Two of these arms, one above the other and 33 mm apart, keep a mower's cutting deck level as it rises; that makes 20,000 a year. From the pivot on the frame, where the walls stand 65.2 mm apart or more, the deck's pivot lies 125 mm away between cheeks at least 66.3 mm apart, and both turn on 5.96 mm steel pins while the arm swings from 25° below level to 11° above. A vertical M8 spindle passes through the arm 45 mm from the frame pivot, with a nut 52 mm wide and 14 mm long; the nut's 5 mm pins push up from below, 26 to 32 mm either side of the middle, with up to 400 N if the deck is jammed, in wet grass.

With a jammed deck the arm is a beam loaded near one end: 400 × 45 × 80/125 = 11.5 N·m at the nut. Two side rails, 14 mm high and just under 4 mm thick, stand right over the nut's pins and see about 46 MPa. PA6-GF30 carries that, and moulding gives the open rib shape in one shot.

Between the rails a window about 40 mm long lets the spindle and nut through at every angle. Beyond it, toward the deck, crossed ribs and a 2.5 mm web keep the frame square, so the deck can't rack sideways. The arm is symmetrical about its middle plane, where the mould parts. Upper and lower arm are alike, so one tool makes both.

The pivots are 14 mm bosses with 6 mm holes, reamed in line for 0.04 mm of play. The deck end is 65.8 mm wide and the frame end 64.6 mm, each to suit its neighbour's gap.

The model, in build123d:

```python
"""Lift arm. From its pivot on the frame to the deck's pivot at -y."""

from math import radians, sin, tan
from build123d import *

CUT = Mode.SUBTRACT
SIDES = (1, -1)
RIB_DRAFT = 0.6
ROOT_R = 0.8


def slope(angle):
    return tan(radians(angle))


ARM_L, ARM_W, ARM_H, ARM_PIN_D = 125, 64.6, 14, 6


def outline(points, r=0, grow=0):
    """A sketch from corner points, grown outward, with rounded corners."""
    clockwise = sum((b[0] - a[0]) * (b[1] + a[1]) for a, b in zip(points, [*points[1:], points[0]])) > 0
    with BuildSketch(mode=Mode.PRIVATE) as sketch:
        Polygon(*(points[::-1] if clockwise else points), align=None)
        if grow:
            offset(amount=grow, kind=Kind.INTERSECTION)
        if r:
            fillet(sketch.vertices(), r)
    return sketch.sketch


def box_outline(x0, x1, y0, y1, r=0):
    return outline([(x0, y0), (x1, y0), (x1, y1), (x0, y1)], r)


def prism(sketch, wide, narrow, draft=0, mode=Mode.ADD, on=Plane.XY):
    """The sketch, extruded from height wide to height narrow above the plane, and drafted that way."""
    face = on.offset(wide) * sketch.face()
    way = on.z_dir * (1 if narrow > wide else -1)
    return extrude(face if face.normal_at().dot(way) > 0 else -face, abs(narrow - wide), dir=way, taper=draft, mode=mode)


def posts(spots, root, tip, d, draft=RIB_DRAFT, mode=Mode.ADD, on=Plane.XY):
    """Round bosses or cored holes of diameter d at the tip, growing toward the root."""
    height, way = abs(tip - root), on.z_dir * (1 if tip > root else -1)
    bases = [Plane(on.from_local_coords((x, y, root)), z_dir=way) for x, y in spots]
    wide = d / 2 + height * slope(draft)
    return add([Solid.make_cone(wide, d / 2, height, base) if draft else Solid.make_cylinder(d / 2, height, base) for base in bases], mode=mode)


def holes(spots, mouth, floor, d, on=Plane.XY):
    return posts(spots, mouth, floor, d, 0, CUT, on)


def rib(a, b, root, tip, t, draft=RIB_DRAFT, mode=Mode.ADD, on=Plane.XY):
    """A drafted rib from a to b, t thick at its root."""
    side = Vector(b[1] - a[1], a[0] - b[0]).normalized() * t / 2
    corners = [(p[0] + k * side.X, p[1] + k * side.Y) for p, k in ((a, 1), (b, 1), (b, -1), (a, -1))]
    return prism(outline(corners), root, tip, draft, mode, on)


def inside_corners(body, longer=0):
    """The edges along which two faces meet in a hollow corner."""
    normals, corners = {}, ShapeList()
    for face in body.faces():
        for edge in face.edges():
            normal = face.normal_at(edge @ 0.5)
            if edge in normals and edge.length > longer and normals[edge].cross(normal).dot(edge % 0.5) > sin(radians(20)):
                corners.append(edge)
            normals[edge] = normal
    return corners


ARM_RAIL_X, ARM_WINDOW_Y = ARM_W / 2 - 2.8, -47.5
ARM_ENDS = [(0, ARM_W / 2), (-ARM_L, ARM_W / 2 + 0.6)]  # y and half width of its two pivots

x, h, window = ARM_RAIL_X, ARM_H / 2, ARM_WINDOW_Y
struts = (-10.2, window + 21.2, window - 21.2)
with BuildPart() as arm:
    for y0, y1 in (struts[:2], (struts[2], 9 - ARM_L)):
        prism(box_outline(-x, x, y0, y1), 0, 1.25)
    for s in SIDES:
        rib((s * x, 0), (s * x, -ARM_L), 0, h, 4, 1)
        rib((s * x, window - 22), (-s * x, 11 - ARM_L), 0, h - 1, 2.2, 1)
    for y in struts:
        rib((-x, y), (x, y), 0, h - 1, 2.2, 1)
    fillet(inside_corners(arm.part).filter_by_position(Axis.Z, 0, h - 2), ROOT_R)
    mirror(about=Plane.XY)
    for s in SIDES:
        for y, reach in ARM_ENDS:
            posts([(y, 0)], s * 22, s * reach, ARM_H, 0, on=Plane.YZ)
    holes([(y, 0) for y, _ in ARM_ENDS], -40, 40, ARM_PIN_D, Plane.YZ)

result = arm.part
```
